Reception robots are read by their faces. This part is the white of an eye, on a ball-shaped head.

- Lies on a smooth sphere of radius 285, painted white like the eye.
- A free circle of 130 mm is available for it.
- A separate dark pupil, 42 mm across and curved like the face, is set into it, level with its surface. The pupil's middle lies 3 degrees, seen from the middle of the sphere, from the middle of the eye.
- The eyes should be seen clearly from across a room.
- Nobody should be able to get a fingernail under the edge easily.
- Indoors, wiped with mild cleaner.
- Yearly need: 200 pieces.

The disc must fit a sphere. Over its 104 mm width the face falls away by 285 − √(285² − 52²) = 4.8 mm, so a flat stiff disc would stand off at its edge. Resin printing gives the double curve and a fine surface without a mould, which suits 200 a year. White paint finishes it, but for a dark line round the rim.

A diameter of 104 fills most of the free circle, but in plain white on a white face its outline is lost from across a room, and only the 42 mm pupil is seen. The dark line is there for that. It is black and 5 mm wide: at 8 m that spans 5 / 8000 rad, or 2 minutes of arc, twice what a good eye resolves. It is sprayed over the dry white, edge included, round a mask 104 − 2 × 5 = 94 mm across. The thickness is 1.2 mm: enough to handle and to set a pupil into, and thin enough that the edge offers little to pick at. The inner radius is 285.1, for an even film of glue.

The hole for the pupil is 42.4 mm, so 0.2 mm is left all round. Three degrees on this sphere move it 15 mm off centre. The ring's narrowest width beside it is then 52 − 15 − 21 = 16 mm, which keeps the ring whole in handling; inside the dark line, 16 − 5 = 11 mm of it stays white.

The model, in build123d:

```python
"""Eye."""

from build123d import *

BOND = 0.2  # glue line
HEAD_R = 285
EYE_T = 1.2
EYE_D = 104  # the outer 5 mm are painted black, as a line round the rim
PUPIL_D = 42
PUPIL_OFF = 3
TO_PUPIL = Pos(0, 0, -HEAD_R) * Rot(0, PUPIL_OFF, 0) * Pos(0, 0, HEAD_R)


def spherical_disc(d, r, t):
    """A disc on a sphere of radius r whose top is the origin."""
    with BuildPart() as disc:
        with BuildSketch(Plane.XZ):
            with Locations((0, -r)):
                Circle(r + t)
                Circle(r, mode=Mode.SUBTRACT)
            Rectangle(d / 2, d, align=(Align.MIN, Align.CENTER), mode=Mode.INTERSECT)
        revolve(axis=Axis.Z)
    return disc.part


disc = spherical_disc(EYE_D, HEAD_R + BOND / 2, EYE_T)
with BuildPart() as eye:
    add(disc)
    with Locations(TO_PUPIL):
        Cylinder(PUPIL_D / 2 + BOND, PUPIL_D, mode=Mode.SUBTRACT)

result = eye.part
```
